This is the upper member of the painted frame round a built-in fireplace. It covers the edge of the wall finish and keeps hot air, which leaves just below, from getting behind the wall. Heights are from the floor, depths from the wall face. The frame is 933 mm wide and 965 mm high, and its front stands 37 mm forward. The wall finish ends at 956 mm. Each side member meets this one along a line from the outer corner to a point 50.5 mm in and 40 mm down; a 16 mm wide bevel at 30° follows, and the side's inner face stands 400 mm from the centre. The casing's inner ceiling has its underside at 882 mm, with pilot holes 15 mm back at the centre and 325 mm to each side. Two posts, 2.5 mm back, leave 710 mm between them. The highest louvre blade is at 870 mm. The yearly need is 1,500.

Trim and air seal can be one folded strip, which saves a separate closing plate. It is 1 mm DC01, laser-cut with its mitres in the flat, folded, tacked to the side members from behind and painted.

From the top edge the section runs 37 mm forward, 40 mm down the face and over the 16 mm bevel to match the sides. It then drops on to 881 mm and turns back as a shelf. The shelf's upper face lies at 882 mm, flat against the inner ceiling, and three 5 mm holes take screws from below. This shuts the way up behind the wall finish, but for small gaps at the posts, and leaves 11 mm above the highest blade.

Between the posts the shelf is 707 mm wide, which clears them by 1.5 mm a side. It reaches 24 mm behind the wall face, 9 mm past the screw centres. The mitres have 0.3 mm of clearance, so the frame can be squared before it is tacked.

CAD program (FreeCAD, mm):

```python
"""Faceplate top, standing on end: x runs down from the top edge (965 mm above the floor), y back from the wall face, z along the frame from its centre."""

import math

import FreeCAD as App
import Part
from FreeCAD import Vector

SIDES = (1, -1)
SHEET = 1
CLEAR = 5
CASE_D = 572
RIM_ACROSS = (-325, 0, 325)
POST_X, POST_Y = 355, 2.5  # the posts' inner edges from the centre, and their front faces from the wall face
FACE_W = 933
FACE_D = 37
STILE, RAIL, HEADER = 50.5, 40, 84
BEVEL, BEVEL_ANGLE = 16, 30
BEVEL_Y = BEVEL * math.tan(math.radians(BEVEL_ANGLE)) - FACE_D
MITRE_GAP = 0.3
HEADER_LAP, HEADER_AT = 24, [(x, 15) for x in RIM_ACROSS]


def section(points, t, length):
    """Sheet folded along these points, with the metal on their left and inside radii of one thickness."""
    near = [Vector(*p) for p in points]
    along = [(b - a).normalize() for a, b in zip(near, near[1:])]
    left = [Vector(-d.y, d.x, 0) for d in along]
    far = [p + (m + n) * (t / (1 + m.dot(n))) for p, m, n in zip(near, left[:1] + left, left + left[-1:])]
    profile = Part.Face(Part.makePolygon(near + far[::-1] + near[:1]))
    sheet = profile.translated(Vector(0, 0, -length / 2)).extrude(Vector(0, 0, length))
    for p, q, m, n in zip(near[1:], far[1:], left, left[1:]):
        inside, outside = (q, p) if m.cross(n).z > 0 else (p, q)
        for corner, radius in ((inside, t), (outside, 2 * t)):
            edge = min(sheet.Edges, key=lambda e: e.CenterOfMass.distanceToPoint(corner))
            sheet = sheet.makeFillet(radius, [edge])
    return sheet


def trim(length, face, mitre, setback, tail):
    """A faceplate member along z, with x from its outer edge: side, face, bevel and tail, mitred at both ends."""
    corner = length / 2 - MITRE_GAP - 2 * SHEET * mitre / face  # the side is cut square
    inner = length / 2 - mitre
    cut = [(-SHEET, corner), (2 * SHEET, corner), (face, inner - MITRE_GAP), (face + BEVEL - 2 * SHEET, inner - setback), (2 * HEADER, inner - setback)]
    corners = [Vector(x, -2 * FACE_D, z) for x, z in [(x, -z) for x, z in cut] + cut[::-1]]
    outline = Part.Face(Part.makePolygon(corners + corners[:1])).extrude(Vector(0, 4 * FACE_D, 0))
    points = [(0, 0), (0, -FACE_D), (face, -FACE_D), (face + BEVEL, BEVEL_Y), *tail]
    return section(points, SHEET, length).common(outline)


notch_y, notch_z = POST_Y - MITRE_GAP, POST_X - 1.5
notches = [
    Part.makeBox(SHEET, CASE_D - notch_y, FACE_W - notch_z, Vector(HEADER - SHEET, notch_y, min(i * notch_z, i * FACE_W)))
    for i in SIDES
]
holes = [
    Part.makeCylinder(CLEAR / 2, SHEET, Vector(HEADER - SHEET, y, x), Vector(1, 0, 0))
    for x, y in HEADER_AT
]

result = trim(FACE_W, RAIL, STILE, BEVEL, [(HEADER, BEVEL_Y), (HEADER, HEADER_LAP)]).cut(notches + holes)
Part.show(result)
```
